Attendants push a beach wheelchair by a bar across its back, and need something softer than bare tube under wet hands. Each of these covers one half of the bar and the corner beside it.

The bar is 20 mm tube. From the chair's middle it runs 164 mm to a square corner of 40 mm radius, measured to the side tube's axis. The side tube then runs 114 mm down to the corner point of the next bend, whose curve ends 11 mm above that point. The tube's only open ends are at the bottom of the backrest, so the grip has to travel past several bends to reach its place.

Two hands push or pull with 300 N in all. Sun, salt and sun cream are part of the job. We need 4,000 a year.

Foam tube suits this: it bends with the bar, so it can be extruded straight and simply cut to length, with no mould. The outside is 32 and the wall 6.5, which makes a 19 mm bore. Stretched over the 20 mm tube, it grips without glue.

Along its centre line the piece is about 247 long. It covers the bar from the middle, goes round the 40 mm corner and runs down the side. It ends 13 above the next corner point, so its edge lies on straight tube and isn't pushed open by the bend. At the middle it stops 0.5 short, which leaves room for the grip from the other side.

The model, in OpenSCAD:

```openscad
// Bar grip. The origin is the corner point of the tube's axis; the chair's middle is at y = 164, and the side tube runs down along -z.

$fn = 96;

BEND = 40;
LEG_Y = 164; // from the chair's middle to the side tube's axis
HANDLE_L = 114;
// straight foam sleeve, which is stretched over its tube and takes its bends
GRIP_D = 32;
GRIP_WALL = 6.5;
GRIP_BARE = 13;

eps = 0.01;

// round bar along the bent axis, longer by extra at both ends
module bent_bar(d, extra = 0) {
    // side leg
    translate([0, 0, GRIP_BARE - HANDLE_L - extra])
        cylinder(d = d, h = HANDLE_L - GRIP_BARE - BEND + extra + eps);

    // bend
    translate([0, BEND, -BEND])
        rotate([90, 0, 90])
            rotate([0, 0, 90])
                rotate_extrude(angle = 90)
                    translate([BEND, 0])
                        circle(d = d);

    // leg towards the chair's middle
    translate([0, BEND - eps, 0])
        rotate([-90, 0, 0])
            cylinder(d = d, h = LEG_Y - 0.5 - BEND + extra + eps);
}

difference() {
    bent_bar(GRIP_D);
    bent_bar(GRIP_D - 2 * GRIP_WALL, extra = 1);
}
```
